- Lower flange of a cantilever that carries the side of a heavy vehicle's frame. 120 a year.
- Datum: the edge of the main girder's flange, which is 20 mm thick; y points outward, x along the vehicle.
- A vertical web, 25 mm thick, stands on it along x = 0 and ends at y = 785.
- As the cantilever bends, it pulls along this piece with up to 160 kN at y = 0, falling to nothing at the outer end.
- A skirt panel of 3 mm sheet lies against its underside. The panel's upright wall has its inner face at y = 837, with a bend of 3 mm inside radius at its foot.
- Two M8 x 20 screws hold the panel from below, at x = ±40, y = 812. Nobody can reach a nut above them once the vehicle is built.

The pull of 160 kN sets the section. I take 120 x 20 mm of S355, which gives 160,000 / 2,400 = 67 MPa at the root, a fifth of yield. The 20 mm also matches the girder's flange, so the two butt without a step.

The piece is a rectangle, 828 mm long, cut by laser and then bevelled along its edge at y = 0. It stops 9 mm short of the panel's wall and so stays clear of the bend.

The bevel is there because the weld to the girder's flange has to pass on all 160 kN. On a square edge the weld would reach only about 4 mm deep from each face, which gives 160,000 / (120 x 8) = 167 MPa beside an unfused gap of 12 mm, where a crack can start. The bevel is cut at 45° from below and leaves a root face of 2 mm, so that the weld goes through all 20 mm and carries the same 67 MPa as the plate.

The panel screws need threads in the plate itself, since a nut can't be reached. Two M8 threads go right through at x = ±40. A 20 mm screw, less 3 mm of panel, has 17 mm in the thread. They are tapped after welding, so heat and spatter can't spoil them. At that end the plate carries almost no pull, so the holes cost no strength.

The part in CadQuery (millimetres):

```python
"""Outrigger flange."""

import cadquery as cq

WIDTH = 3150
FLANGE_HOLE = 28
FOOT_SCREWS = (-40, 40)
FOOT_T = 20
FOOT_W = 120
GIRDER_Y = 675
FOOT_END = 12
ROOT_FACE = 2  # what the weld bevel leaves of the edge at y = 0

root = GIRDER_Y + FOOT_W / 2
result = (
    cq.Workplane("XY")
    .box(FOOT_W, WIDTH / 2 - FOOT_END - root, FOOT_T, centered=(True, False, False))
    .edges("<Y and <Z")
    .chamfer(FOOT_T - ROOT_FACE)  # for the weld to the girder's flange
    .faces(">Z")
    .workplane(origin=(0, 0, FOOT_T))
    .pushPoints([(x, WIDTH / 2 - FLANGE_HOLE - root) for x in FOOT_SCREWS])
    .hole(8)
)
```
